- Duty: hold a 0.6 kg battery to the floor of a robot that bumps over gravel; allow for 5 g upward, about 30 N.
- Datum: the floor's upper face, under the battery's centre; x forward.
- Battery: 70 x 116 x 39 mm (x, y, z), in a soft sleeve that must not be cut or crushed.
- It lies between two foam pads, 3 mm thick, each to be squeezed to 2 mm.
- M3 studs stand in the floor at y ±72.
- The battery's leads rise from its top at x -28 and need free space.
- Yearly need: 100. The battery must come out for replacement.

A strap that is pulled tight squeezes the sleeve by whatever the fitter feels is right. A rigid hat sets the squeeze by its height. Its feet come down on the floor with the inside of the top 43 mm above it, which leaves 2 mm for each pad.

It is 40 mm wide, so it ends 8 mm ahead of the leads. The legs pass the battery with 0.5 mm a side and stop it from shifting sideways. Each foot reaches 20 mm outward and has a 4 mm hole for its stud, loose enough for the error of four bends.

The squeezed pad presses on the top as well: soft foam that takes 5 kPa at a third's squeeze adds 20 N over its 40 x 100 mm. With the battery's 30 N that makes 50 N on the middle 100 mm of a 117 mm span, and the top sees 50 x (117 / 4 - 100 / 8) / 15.4 = 54 MPa. 5052-H32 yields at about 190 MPa, so 1.52 mm is ample. A firm foam of 50 kPa would need 200 N and bow the top instead: as a frame hinged at its feet, the hat gives 0.0106 mm a newton, so the pads would settle at 2 / (0.0106 + 2 / 200) = 97 N and stay 2.5 mm thick. Nor may the foam be softer than 5 kPa: the battery leaves its lower pad when the upper pad and the top have given 2 mm, which at 5 kPa takes 2 / (0.0106 + 1 / 20) = 33 N, just above the bump's 30 N. So the pads must be ordered at 5 to 8 kPa; they then settle within 0.2 mm of their 2 mm, and at 8 kPa the top sees 62 x 16.75 / 15.4 = 67 MPa. It is laser-cut, bent, and tumbled to take the edges off beside the sleeve.

The model, in build123d:

```python
"""Battery strap. A hat over the battery. The origin is on the ground under the robot; the brief's datum lies at x -3, y 0, z 41.52"""

from math import atan2, cos, degrees, radians, sin, tan
from build123d import *

LEFT, RIGHT = SIDES = (1, -1)
FRONT, REAR = ENDS = (1, -1)
SHEET_T = 1.52
RELIEF = 1.5
LEDGE = 2.5
CORNER_R = 2
M3_CLEAR = 3.4
BELLY_Z = 40
DECK_Z = 207
ROOF_Z = DECK_Z + SHEET_T
COVER_STUD_X, COVER_STUD_Y = 208, 25
BATTERY, BATTERY_X = (70, 116, 39), -3
PAD, PAD_SQUEEZE = (40, 100, 3), 1
STRAP_W, STRAP_FOOT, STRAP_STUD_OUT = 40, 20, 12
FLOOR_Z = BELLY_Z + SHEET_T
BATTERY_Z = FLOOR_Z + PAD[2] - PAD_SQUEEZE
STRAP_Z = BATTERY_Z + BATTERY[2] + PAD[2] - PAD_SQUEEZE + SHEET_T
STRAP_Y = BATTERY[1] / 2 + 0.5 + SHEET_T


def place(at, out, x_dir=None):
    """A place on a face: z points out of it."""
    return Location(Plane(at, x_dir=x_dir, z_dir=out))


def on_top(x, y, z):
    return Pos(x, y, z)


def from_below(x, y, z):
    return place((x, y, z), (0, 0, -1), (1, 0, 0))


COVER_STUDS = {"Front cover": [from_below(COVER_STUD_X, side * COVER_STUD_Y, ROOF_Z) for side in SIDES]}
FLOOR_STUDS = {"Tub": [on_top(BATTERY_X, side * (STRAP_Y + STRAP_STUD_OUT), BELLY_Z) for side in SIDES]}
LOCK_NUTS = {"strap": [s * Pos(0, 0, 2 * SHEET_T) for s in FLOOR_STUDS["Tub"]],
             "cover": [s * Pos(0, 0, 3 * SHEET_T) for s in COVER_STUDS["Front cover"]]}


class Flat:
    """One flat of a bent sheet. Its corners lie on the outer face, where the flats would meet if the bends were sharp."""

    def __init__(self, corners, outward, thick):
        corners = [Vector(c) for c in corners]
        area = sum((a.cross(b) for a, b in zip(corners, corners[1:] + corners[:1])), Vector())
        way = 1 if area.dot(Vector(outward)) > 0 else -1
        self.corners, self.normal, self.thick = corners[::way], area.normalized() * way, thick
        self.bends, self.children = {}, []

    def along(self, i):
        return (self.corners[(i + 1) % len(self.corners)] - self.corners[i]).normalized()

    def inward(self, i):
        return self.normal.cross(self.along(i))

    def side(self, a, b):
        """The number of the side on which a and b lie."""
        return next(i for i, c in enumerate(self.corners) if all(abs((Vector(p) - c).dot(self.inward(i))) < 1e-6 for p in (a, b)))

    def turned(self, a, b, angle):
        """The plane that is reached by bending down by that angle along a-b."""
        return Plane(a, z_dir=self.normal * cos(radians(angle)) - self.inward(self.side(a, b)) * sin(radians(angle)))

    def fold(self, a, b, *others):
        """The next flat, bent along a-b; its other corners follow from b round to a."""
        i, a, b = self.side(a, b), Vector(a), Vector(b)
        corners = [a, b, *map(Vector, others)]
        area = sum((p.cross(q) for p, q in zip(corners, corners[1:] + corners[:1])), Vector())
        child = Flat(corners, -area if (b - a).dot(self.along(i)) > 0 else area, self.thick)
        j = child.side(a, b)
        self.bends[i] = child.bends[j] = Bend(self, i, child, j)
        self.children.append(self.bends[i])
        return child

    def flange(self, a, b, reach):
        """A rectangular flat along a-b."""
        return self.fold(a, b, Vector(b) + Vector(reach), Vector(a) + Vector(reach))

    def corner(self, i):
        """Corner i, moved back to where the bends beside it begin."""
        h = (i - 1) % len(self.corners)
        u, v = self.inward(h), self.inward(i)
        p, q, g = *(self.bends[k].setback if k in self.bends else 0 for k in (h, i)), u.dot(v)
        return self.corners[i] + (u * (p - g * q) + v * (q - g * p)) / (1 - g * g)

    def ends(self, i):
        """The ends of side i, short of any bend that meets it."""
        h, k = (i - 1) % len(self.corners), (i + 1) % len(self.corners)
        return self.corner(i) + self.along(i) * RELIEF * (h in self.bends), self.corner(k) - self.along(i) * RELIEF * (k in self.bends)

    def sketch(self):
        points, free, count = [], [], len(self.corners)
        for i in range(count):
            h, corner = (i - 1) % count, self.corner(i)
            before = [self.bends[h].ends(self)[1]] if h in self.bends else []
            after = [self.bends[i].ends(self)[0]] if i in self.bends else []
            far = [p for p in before + after if (p - corner).length > LEDGE]
            if not before + after:
                free.append(corner)
            points += before + [corner] * (len(far) == len(before + after)) + after
        plane = Plane(self.corners[0], x_dir=self.along(0), z_dir=self.normal)
        with BuildSketch(plane) as outline:
            Polygon(*[tuple(plane.to_local_coords(p))[:2] for p in points], align=None)
            if free:
                fillet([outline.vertices().sort_by_distance(plane.to_local_coords(p))[0] for p in free], CORNER_R)
        return outline.sketch


class Bend:
    """The bend between two flats, at an inner radius of one thickness."""

    def __init__(self, flat, i, child, j):
        self.flat, self.child, self.sides, self.way = flat, child, {flat: i, child: j}, flat.along(i)
        self.angle = degrees(atan2(flat.normal.cross(child.normal).dot(self.way), flat.normal.dot(child.normal)))
        self.depth = 2 * flat.thick if self.angle > 0 else -flat.thick  # of its axis, under the outer face
        self.setback = self.depth * tan(radians(self.angle / 2))

    def ends(self, flat):
        spans = [sorted(p.dot(self.way) for p in f.ends(i)) for f, i in self.sides.items()]
        start = flat.corner(self.sides[flat])
        ends = [start + self.way * (s - start.dot(self.way)) for s in (max(s[0] for s in spans), min(s[1] for s in spans))]
        return ends if flat is self.flat else ends[::-1]

    def axis(self):
        return Axis(self.ends(self.flat)[0] - self.flat.normal * self.depth, self.way if self.angle > 0 else -self.way)

    def sketch(self):
        a, b = self.ends(self.flat)
        down = self.flat.normal * -self.flat.thick
        return Face(Wire.make_polygon([a, b, b + down, a + down]))


def fold_up(flat):
    """Adds a flat, with all that is bent from it, to the part that is being built."""
    extrude(flat.sketch(), amount=flat.thick, dir=-flat.normal)
    for bend in flat.children:
        revolve(bend.sketch(), bend.axis(), abs(bend.angle))
        fold_up(bend.child)


def pierce(spots, d, reach=2 * SHEET_T + 0.5):
    """Holes through the sheet that lies at these places or just behind them."""
    with Locations(*spots):
        Hole(d / 2, reach)


line = lambda y, z: [(BATTERY_X + end * STRAP_W / 2, y, z) for end in ENDS]
top = Flat([*line(STRAP_Y, STRAP_Z), *line(-STRAP_Y, STRAP_Z)[::-1]], (0, 0, 1), SHEET_T)
for side in SIDES:
    heel = line(side * STRAP_Y, FLOOR_Z + SHEET_T)
    top.fold(*line(side * STRAP_Y, STRAP_Z), *heel[::-1]).flange(*heel, (0, side * STRAP_FOOT, 0))
with BuildPart() as strap:
    fold_up(top)
    pierce(LOCK_NUTS["strap"], M3_CLEAR + 0.6)

result = strap.part
```
